Each corner of a suction frame needs an arm that carries one suction cup and lets it rock.

The arm springs from a rail's upright outer face at 45° in plan. Measure along the arm's centreline from where it meets that face. The cup's rocking axis crosses the arm level and square at 119 mm, on a steel sleeve 14 mm in diameter. The sleeve is held between two ears 64 mm apart, with a 1.5 mm washer on each side of the arm. The cup's top disc, 178 mm across, lies 38 mm below that axis and rocks 4° each way. Two springs, 16 mm wide, push up against the arm 55 mm before and behind the axis; their tops are 30 mm below it.

If a vacuum circuit fails, one cup carries up to 1.9 kN. The rail is 60 mm high. 1,200 a year.

The springs need a flat underside 30 mm below the rocking axis, and the ears leave 61 mm between the washers. A 60 mm square tube fits both and matches the rail's height.

A 3 mm wall is enough. The cup bends the root by 1.9 kN × 119 mm = 226 N m, and with about 12 cm³ that is 19 MPa. The sleeve presses on the two walls with 1,900 / (2 × 3 × 14) = 23 MPa.

The root is sawn at 45° to lie flat on the rail for a weld all round. The other end is square, 197 mm out. That is 78 mm past the axis, so the outer spring has its full seat, and at 4° of rock the end still clears the disc by more than 2 mm.

One cross hole of 14.2 mm lets the arm rock on the sleeve. It is drilled in a jig, since four cups must sit level.

CAD program (OpenSCAD, mm):

```openscad
// Diagonal arm.

$fn = 96;

TUBE = 60;
ARM_WALL = 3;
TUBE_R = 5;
ARM_LEN = 197;
CUP_INSET = 78;
ROCKER_BORE = 14.2;
START = 45;
END = 0;
eps = 1;

module rounded_square(size, r) {
    offset(r = r) square(size - 2 * r, center = true);
}

module tube(length, size, wall, r) {
    rotate([90, 0, 90])
        linear_extrude(length)
            difference() {
                rounded_square(size, r);
                rounded_square(size - 2 * wall, r - wall);
            }
}

// The space between the two end cuts, with their angles seen along z.
module between_cuts(x0, x1, start, end, size) {
    linear_extrude(size + 2 * eps, center = true)
        polygon([
            [x0 - size * tan(start), -size],
            [x1 - size * tan(end), -size],
            [x1 + size * tan(end), size],
            [x0 + size * tan(start), size]
        ]);
}

module cross_hole(x, size, d) {
    translate([x, 0, 0])
        rotate([90, 0, 0])
            cylinder(d = d, h = size + 2 * eps, center = true);
}

difference() {
    intersection() {
        translate([-TUBE, 0, 0])
            tube(ARM_LEN + 2 * TUBE, TUBE, ARM_WALL, TUBE_R);
        between_cuts(0, ARM_LEN, START, END, TUBE);
    }
    cross_hole(ARM_LEN - CUP_INSET, TUBE, ROCKER_BORE);
}
```
